One spring must serve two folding tools that share a 2.25 mm layer of a pocket multitool, a file and a cross driver. From the plier pivot, x toward the jaws and y up, it is held by pins of 2.95 mm at (15.2, 6.8) and 1.95 mm at (-16.8, 6.3), while the 3.95 mm pivot pin passes clear. The file turns on a pin at (-73.5, -2), offers a flat 3.0 mm above it that wants about 120 N, lifts the spring another 0.9 mm on its corner, fills the space below y = -2.3 from x = -63 to -35, and when open needs a stop at x = -77.8; the driver turns on a pin at (-35, 6.3), bears with a flat 2.7 mm below it, pushes 0.5 mm further in turning, fills the space above y = 4.3 from x = -69 to -44 when shut, and when upright needs a stop at x = -32.3, under y = 9; 100,000 a year, in sweat and rain.

The file pushes the tail up and the driver's tang pushes the middle down, so a single arm can load both: the tang is the fulcrum for the tail. A slot between y = 0.3 and 3.7 frees the arm from the held part as far forward as x = -5, which gives the middle length to flex.

The material is 420, blanked, hardened to about 48 HRC and ground to 2.25 mm. The tail is made bent 1.45 mm too low at the file's pin. With the file shut, 120 N x 38.5 mm on a section 5.5 mm deep gives about 410 MPa under the tang. As the driver's corner passes, the estimate is 1,000 MPa, to be tested.

The arm's end face stops the open file. A beak on the held part ends in a flat at x = -32.3 and stops the driver. The pivot hole is 4.1 mm, so that only two pins locate the spring.

CAD program (CadQuery, mm):

```python
"""Near spring. One arm for two tools: the file lifts its tail, which presses its middle against the cross driver's tang."""

import math

import cadquery as cq

LAYER_T = 2.25
PIVOT = (0, 0)
PIVOT_D = 4.0
ANCHOR = (15.2, 6.8)
ANCHOR_D = 3.0
UPPER_Y = 6.3
UPPER_D = 2.0
FRONT_UPPER, REAR_UPPER = (-16.8, UPPER_Y), (-35, UPPER_Y)
REAR = (-73.5, -2)
JAW_HOLES = [(PIVOT, PIVOT_D), (ANCHOR, ANCHOR_D)]
CLEAR_HOLES = [(place, d + 0.1) for place, d in JAW_HOLES]  # two pins locate a spring; others pass through clear
UPPER_HOLES = [(FRONT_UPPER, UPPER_D), (REAR_UPPER, UPPER_D)]
NEAR_SPRING_HOLES = [JAW_HOLES[1], UPPER_HOLES[0]]
DRIVER_R = 2.7
EAR = [(-3, 9.3, 1.5), (-1, 10.5, 1.5), (17.8, 11.1, 0.8), (18.3, 4.4, 2.8), (8.4, 3.1, 3.5)]
FILE_TANG_R = 3.0
SHOULDER_X = 4.3
NEAR_PRELOAD, NEAR_ROOT = 1.45, (-38, 1)
SPRING_END = REAR[0] - SHOULDER_X
FILE_SEAT_Y, DRIVER_SEAT_Y = REAR[1] + FILE_TANG_R, UPPER_Y - DRIVER_R
NEAR_TAIL = [(-52, -0.6, 60), (-65.5, FILE_SEAT_Y, 20), (SPRING_END + 0.1, FILE_SEAT_Y, 0.8), (SPRING_END, 5.6, 1.3), (-73, 5.5, 1.3), (-70.5, 3.5, 2)]
SPRUNG_NEAR_TAIL = [(x, y - NEAR_PRELOAD * (NEAR_ROOT[0] - x) / (NEAR_ROOT[0] - REAR[0]), r) for x, y, r in NEAR_TAIL]
CHEEK = [*EAR, (6, -4.5, 4)]  # the outer springs run on beside the jaws
BEAK_X = REAR_UPPER[0] + DRIVER_R
BEAK = [(-30, 5.6, 3), (BEAK_X, 7.7, 0.5), (BEAK_X, 8.8, 0.3), (-30.4, 8.6, 0.8), (-29.7, 9.1, 0.8)]  # its flat end stops the open driver
NEAR_SPRING = [*BEAK, *CHEEK, (-4, -4.2, 10), (-12, -2.6, 20), (-24, -2.5, 40), (-38, -1.7, 40), *SPRUNG_NEAR_TAIL, (-42, DRIVER_SEAT_Y, 30), (-31, DRIVER_SEAT_Y, 6), (-22, 0.6, 15),
               (-5, 0.3, 2.2), (-5, 3.7, 1), (-20, 3.7, 5)]


def outline(corners):
    """A closed wire through (x, y, radius) corners, each rounded to its radius."""
    points = [cq.Vector(x, y) for x, y, _ in corners]
    arcs = []
    for i, (_, _, r) in enumerate(corners):
        corner = points[i]
        back = (points[i - 1] - corner).normalized()
        ahead = (points[(i + 1) % len(points)] - corner).normalized()
        half = back.getAngle(ahead) / 2
        reach = r / math.tan(half)
        middle = corner + (back + ahead).normalized() * (r / math.sin(half) - r)
        arcs.append([(p.x, p.y) for p in (corner + back * reach, middle, corner + ahead * reach)])

    sketch = cq.Workplane("XY").moveTo(*arcs[-1][2])
    for start, middle, end in arcs:
        sketch = sketch.lineTo(*start).threePointArc(middle, end)
    return sketch.close()


corners = NEAR_SPRING
thickness = LAYER_T
holes = NEAR_SPRING_HOLES + CLEAR_HOLES[:1]

profile = outline(corners)
for place, d in holes:
    profile = profile.moveTo(*place).circle(d / 2)

result = profile.extrude(thickness / 2, both=True)
```
